A controller is pushed through a cut-out in a steel cabinet door from the front and clamped from behind at its four corners. The joint between its bezel and the door must keep out dust and splashes (IP54) for 20 years indoors, at up to 40 °C. Please design the seal; 100 a year.

All sizes are centred on the cut-out, which is 246 x 176 mm. The controller's case passes through it and measures 244 x 174 mm with 3 mm corners.

The bezel is hollow and measures 272 x 200 mm outside. It presses with two edges: its rim, 3 mm wide, and a rib inside that, 1.5 mm wide and 258 x 186 mm over its outside. When clamped, both edges stand 1.5 mm off the door's painted face. The clamps are light, so the seal must not need much force. It should not show from the front.

Four light clamps can't squeeze solid rubber evenly round nearly a metre of joint. Soft foam gives way with little force, so I use a flat foam ring, cut in one piece from sheet. A ring has no joints at the corners for water to find.

The foam must be closed-cell, because open-cell foam lets water through when it is squeezed so lightly. I take a soft grade of silicone: over 20 years under squeeze it keeps its spring better than EPDM or neoprene foam, which slowly stay flat.

The foam is 2 mm thick and the gap 1.5 mm, so it is squeezed by 0.5 mm, a quarter of its thickness. That also takes up small waves in the door.

The opening is 246 x 176 mm, like the cut-out. The foam is then backed by steel along every side, and the ring slips over the case with 1 mm to spare.

Outside it measures 270 x 198 mm. It lies under both the rib and the rim, which gives two sealing lines, and it stays 1 mm inside the bezel's edge, out of sight.

CAD program (OpenSCAD, mm):

```openscad
// Controller gasket.

$fn = 96;

BEZEL = [272, 200];
BEZEL_Z = [1.5, 12];
CUT_OUT = [246, 176];
GASKET_T = 2;
CORNER_R = 3;
eps = 0.01;

function inset(size, by) = [for (v = size) v - 2 * by];

module rounded_rectangle(size, radius) {
    offset(r = radius)
        square(inset(size, radius), center = true);
}

translate([0, 0, BEZEL_Z[0] - GASKET_T])
    difference() {
        linear_extrude(height = GASKET_T)
            rounded_rectangle(inset(BEZEL, 1), CORNER_R);
        translate([0, 0, -eps])
            linear_extrude(height = GASKET_T + 2 * eps)
                rounded_rectangle(CUT_OUT, CORNER_R);
    }
```
